To change a syringe quickly, the user presses a button and slides the pump's pusher by hand; this nut joins the pusher to the lead screw and has to let go when pressed 2 mm forward. The stainless screw is 6 mm across with a square thread of 1 mm lead, a 4.9 mm root and 0.45 mm ridges, and from its axis the pusher has a 12 mm cross bore from 21 mm in front to 45 behind, with a spring in its front 13 mm that presses the nut backward with 11 N, an M3 guide screw entering from the plunger's side 15 mm behind, and an 8 mm guide rod crossing 29 mm behind, its centre 6 mm higher. The button has an M6 thread and starts 2 mm clear of the pusher's back; the greased thread carries 275 N, or 740 N in a jam, in 400 pumps a year.

The nut is a plunger with the screw running through it. I turn it from brass, which runs well on a greased stainless screw, to 11.95 mm for the 12 mm bore.

The cross hole is threaded while whole, then its back half is opened to 6.2 mm. The spring draws the front half onto the screw, and 2 mm of press brings the screw into the plain part. The grooves are 0.55 mm wide for 0.45 mm ridges. That costs 0.1 mm of backlash, but a square thread needs it to draw out sideways. About ten half turns give some 38 mm² of flank, so 275 N makes 7 MPa and a jam 19 MPa.

A notch in the top passes under the guide rod with 0.5 mm to spare and is long enough for the stroke. The guide screw runs in a keyway 3.2 mm wide and keeps the thread square to the screw. The M6 stub behind has an undercut, so the button seats on the shoulder.

The model, in CadQuery:

```python
"""Half nut. Only the front half of the cross hole keeps its thread.

The origin is where the nut's axis crosses the screw's; z runs backward, x up and y toward the plunger.
"""

import cadquery as cq

CHAMFER = 0.5
ROD_Y = 29
SCREW_D = 6
LEAD = 1
THREAD_DEPTH, THREAD_GAP, CREST_PLAY = 0.5, 0.55, 0.05  # the backlash of 0.1 lets the nut draw out sideways
HOUSING_X = -97
PUSHER_X = 3
PUSHER_W = 90
BEARING_WALL = 3
COLLAR_L = 6
SHOULDER_X = HOUSING_X - BEARING_WALL + COLLAR_L
NUT_D = 12
NUT_FRONT = -8
RELEASE = 2
NUT_BACK = PUSHER_W / 2 + RELEASE
NUT_RELIEF_D, NUT_RELIEF = 6.2, (1, RELEASE + 1)  # the thread's root still wraps half of the screw
NUT_PHASE = (SHOULDER_X - PUSHER_X + LEAD / 2) % LEAD
NUT_NOTCH, NUT_NOTCH_UP = (ROD_Y - 5, ROD_Y + 5 + RELEASE), 1.5  # passes under the back rod
GUIDE_Y, KEYWAY_W, KEYWAY_DEPTH = 15, 3.2, 1.5  # keeps the half nut from turning
NUT_STUB = 10


def turned(*outline):
    """A round piece about z, from its outline of (diameter, z)."""
    points = [(0, outline[0][1]), *[(d / 2, z) for d, z in outline], (0, outline[-1][1])]
    return cq.Workplane("XZ").polyline(points).close().revolve()


def barrel(d, z0, z1, c=CHAMFER):
    """Outline of a cylinder with both edges chamfered."""
    return [(d - 2 * c, z0), (d, z0 + c), (d, z1 - c), (d - 2 * c, z1)]


def square_thread(body, d0, d1, starts):
    """Cuts a turn of right-handed square groove between two diameters from each of the places."""
    r = (d0 + d1) / 4
    helix = cq.Wire.makeHelix(LEAD, LEAD, r)
    turn = cq.Workplane("XZ").center(r, 0).rect((d1 - d0) / 2, THREAD_GAP).sweep(helix, isFrenet=True).val()
    for start in starts:
        body = body.cut(turn.moved(start), clean=False)
    return body


SCREW_ROOT, NUT_ROOT = SCREW_D - 2 * (THREAD_DEPTH + CREST_PLAY), SCREW_D + 2 * CREST_PLAY
HALF_NUT = [*barrel(NUT_D - 0.05, NUT_FRONT, NUT_BACK), (4.6, NUT_BACK), (4.6, NUT_BACK + 2), (6, NUT_BACK + 2), (6, NUT_BACK + NUT_STUB - 0.6), (4.8, NUT_BACK + NUT_STUB)]

nut = turned(*HALF_NUT)
nut = nut.cut(cq.Workplane("ZX", origin=(0, -NUT_D / 2, 0)).circle(SCREW_D / 2 - THREAD_DEPTH).extrude(NUT_D))
nut = square_thread(
    nut,
    SCREW_ROOT - 0.2,
    NUT_ROOT,
    [cq.Location(cq.Plane((0, NUT_PHASE + LEAD * k, 0), (1, 0, 0), (0, 1, 0))) for k in range(-NUT_D // 2 - 1, NUT_D // 2)],
)

relief = (
    cq.Workplane("ZX")
    .center(sum(NUT_RELIEF) / 2, 0)
    .slot2D(NUT_RELIEF[1] - NUT_RELIEF[0] + NUT_RELIEF_D, NUT_RELIEF_D)
    .extrude(NUT_D, both=True)
)
notch = (
    cq.Workplane("ZX")
    .center(sum(NUT_NOTCH) / 2, NUT_NOTCH_UP + NUT_D / 2)
    .rect(NUT_NOTCH[1] - NUT_NOTCH[0], NUT_D)
    .extrude(NUT_D, both=True)
)
keyway = (
    cq.Workplane("ZX")
    .workplane(offset=NUT_D / 2 - KEYWAY_DEPTH)
    .center(GUIDE_Y + RELEASE / 2, 0)
    .slot2D(RELEASE + 2 + KEYWAY_W, KEYWAY_W)
    .extrude(NUT_D)
)

result = nut.cut(relief).cut(notch).cut(keyway)
```
